In the elbows and wrists of a delta robot, a short shaft turns in a bearing block and carries a rod's pivot at each end; 1,200 are needed a year. From the shaft's middle, two ball bearings of 8 mm bore and 4 mm width have their outer faces at ±10 mm, and two 3 mm pivot screws cross it squarely at ±30 mm, each clamping two bearing rings that stand 6 mm apart. The rods end in forks, 12 mm wide with a 6.2 mm slot that is 15 mm deep from the pivot; they lean up to 49° either way and pull or push with 100 N each, and no free play is allowed.

Two 100 N loads far outside a pair of close bearings call for a strong, thin shaft: 42CrMo4, turned, milled and ground centreless to 7.98 mm. The 0.02 mm gap in the bearings is for retaining compound, which removes the play of a sliding fit.

A groove of 6 mm diameter outside each bearing takes a circlip, with room for a 0.3 mm shim that preloads the pair. It is the weakest section: 100 N x 19.8 mm over 21.2 mm³ gives 93 MPa.

Each end is milled to a tongue 5.2 mm thick, with a round boss 6 mm wide at the pivot. Only the boss touches the bearing rings, so the rest swings free in the slot. The tongue starts 15 mm inside the pivot, because a fork leaning 49° reaches about 12 mm along the shaft. The boss edges are chamfered so the bare fork slips over them.

The model, in CadQuery:

```python
"""Cross shaft. Turns in an elbow or wrist block, bonded in both inner rings; each flat end carries a fork's pivot screw."""

import cadquery as cq

ROD_GAP = 60
BLOCK_W = 20
SHAFT_D = 8
PIN_D, PIN_BEARING = 3, (3, 7, 3, 8.1, 0.8)         # F683ZZ
BOND_GAP = 0.02
CLIP_GROOVE, CLIP_T, GROOVE_W = 6, 0.7, 0.8         # DIN 6799 6
SHIM_T = 0.3
TONGUE_T, TONGUE_L, TONGUE_BOSS, BOSS_LEAD = 5.2, 15, 5, 0.3
FORK_W = 12

SIDES = (-1, 1)
BOSS_HALF = FORK_W / 2 - PIN_BEARING[2]             # the nut draws both inner rings onto the boss, and the outer rings are bonded where they then lie
CLIP_FACE = BLOCK_W / 2 + SHIM_T + CLIP_T
GROOVE_Z = (CLIP_FACE - GROOVE_W, CLIP_FACE)

r, end = (SHAFT_D - BOND_GAP) / 2, ROD_GAP / 2 + SHAFT_D / 2
half = [(r, GROOVE_Z[0]), (CLIP_GROOVE / 2, GROOVE_Z[0]), (CLIP_GROOVE / 2, GROOVE_Z[1]), (r, GROOVE_Z[1]), (r, end - 1), (r - 1, end), (0, end)]
shaft = (
    cq.Workplane("XZ")
    .polyline([(a, -b) for a, b in half[::-1]] + half)
    .close()
    .revolve(360, (0, 0), (0, 1))
)

# flats on both sides of each tongue
flat_x = (TONGUE_T / 2, SHAFT_D)
flat_z = (ROD_GAP / 2 - TONGUE_L, end + 1)
flats = (
    cq.Workplane("XZ")
    .rarray(sum(flat_x), sum(flat_z), 2, 2)
    .rect(flat_x[1] - flat_x[0], flat_z[1] - flat_z[0])
    .extrude(SHAFT_D, both=True)
)

# bosses and reamed holes for the pivot screws
pivots = [(0, s * ROD_GAP / 2) for s in SIDES]
bosses = (
    cq.Workplane("YZ")
    .pushPoints(pivots)
    .circle(TONGUE_BOSS / 2)
    .extrude(BOSS_HALF, both=True)
    .faces("<X or >X")
    .edges()
    .chamfer(BOSS_LEAD)
)
pins = cq.Workplane("YZ").pushPoints(pivots).circle(PIN_D / 2).extrude(BOSS_HALF, both=True)

result = shaft.cut(flats).union(bosses).cut(pins)
```
